We need the piece that carries balls back inside a ball screw's nut, so that three one-turn circuits close. Work from the nut's axis and mounting face (z = 0, rear face at z = -30), with angles from the slot's middle.

It lies in a straight slot: 10.5 wide, floor 12.5 from the axis, 1 mm corner radii, open at both ends. The slot runs the nut's whole length, from the rear face through a 30 mm boss that stands ahead of the mounting face and ends at z = 10. At the rear a 12 mm counterbore, centred 16 out, has its floor at z = -23.5 and an M3 hole for an M3 x 8 screw, head 5.5 x 3.

The 3.5 mm balls run on a 16.6 mm circle. Circuits are centred at z = -21, -11 and -1. Balls leave at +45°, 3.75 below centre, and rejoin at -45°, 3.75 above, or the reverse. Between, they cross the screw's 16 mm land.

It carries no thrust, only balls pushing through at up to 600 rpm, greased, -20 to +80 °C. The nut is 31CrMoV9. Quantity: 300 a year.

Rolling balls wear the crossovers, and the strip must stay in line with the nut when warm. The nut's own steel, 31CrMoV9, nitrided, answers both. At 300 a year it is milled from bar; a mould would not pay. The S-shaped crossovers open toward the screw, so ball cutters reach them.

Each way is 4 mm wide with a round roof, giving a ball 0.25 mm each side. At the crest the ball's centre is 9.8 mm from the axis: 0.05 mm clear of the land below, 0.25 mm above. About 0.65 mm of steel remains behind the roof, so the flat back lies on the slot's floor for support.

The hollow face has an 8.15 mm radius. That clears the land by 0.15 and stays below the balls' centres, so the upright walls push them sideways, not inward, and the screw's flank lifts them. Its edges end in 0.4 mm flats, not knife edges.

The strip is 10.4 wide, a sliding fit. A 3 mm lug on the counterbore's floor sets it lengthwise and leaves the screw head 0.5 mm below the rear face.

The model, in build123d:

```python
"""Return strip."""

from build123d import *

LEAD = 10
BALL_R = 8.3  # radius of the ball circle
SLOT_W, SLOT_TOP, SLOT_CORNER = 10.5, 12.5, 1  # takes the return strip
SEAT_X = 16
SEAT_Z = -23.5
CIRCUITS, STRIP_Z, STRIP_L = 3, -11, 34
STRIP_W = SLOT_W - 0.1  # a sliding fit; its back lies on the slot's floor
STRIP_BORE_R, HORN_X = 8.15, 6.6  # the hollow face lies below the balls' centres, and its edges are blunted
LUG_W, LUG_T, LUG_TOP, LUG_HOLE = 8, 3, 19.5, 3.2  # screwed to the nut's seat
CHANNEL_D = 4
CROSS_ANGLE = 45  # a crossover leaves the track this far from the slot's middle
CROSS_POLES = [(9.8, 0, 0), (9.8, 0.7, -2.5), (10.8, 3, -5), (6.1, 4.3, -3.8), (8, 3.7, -4.4)]  # its half from the crest
CROSS_Z = [STRIP_Z + (i - (CIRCUITS - 1) / 2) * LEAD for i in range(CIRCUITS)]


def on_track(angle):
    """A ball's centre on the loaded turn of a circuit whose crossover is at z = 0."""
    return Vector(BALL_R, 0, LEAD * (angle / 360 - 0.5)).rotate(Axis.Z, angle)


def crossover():
    """The S-shaped way of the balls' centres: up the shaft's flank, over its land and down one turn back."""
    half = Bezier(*CROSS_POLES, on_track(CROSS_ANGLE)).positions([i / 16 for i in range(17)])
    return Spline([p.rotate(Axis.X, 180) for p in half[:0:-1]] + half)


def channel(stations=40):
    """A crossover's room: round over the balls, with upright walls that open toward the shaft."""
    way, sections = crossover(), []
    for i in range(stations + 1):
        centre, ahead = way @ (i / stations), way % (i / stations)
        side = ahead.cross(Vector(1, 0, 0)).normalized() * CHANNEL_D / 2
        up = side.cross(ahead)
        wall = Vector(-CHANNEL_D, 0, 0) if 2 < i < stations - 2 else -up  # the two ends are flat
        left, right = centre + side, centre - side
        sections.append(Wire(ThreePointArc(left, centre + up, right) + Polyline(right, right + wall, left + wall, left)))
    return Solid.make_loft(sections)


room = channel()
with BuildPart() as strip:
    with BuildSketch(Plane.XY.offset(STRIP_Z)) as section:
        with Locations((HORN_X, 0)):
            Rectangle(SLOT_TOP - HORN_X, STRIP_W, align=(Align.MIN, Align.CENTER))
        fillet(section.vertices().group_by(Axis.X)[-1], SLOT_CORNER)
        Circle(STRIP_BORE_R, mode=Mode.SUBTRACT)
    extrude(amount=STRIP_L / 2, both=True)
    with BuildSketch(Plane.XY.offset(SEAT_Z)):
        with Locations((SLOT_TOP, 0)):
            Rectangle(LUG_TOP - SLOT_TOP, LUG_W, align=(Align.MIN, Align.CENTER))
        with Locations((SEAT_X, 0)):
            Circle(LUG_HOLE / 2, mode=Mode.SUBTRACT)
    extrude(amount=-LUG_T)
    with Locations([(0, 0, z) for z in CROSS_Z]):
        add(room, mode=Mode.SUBTRACT)

result = strip.part
```
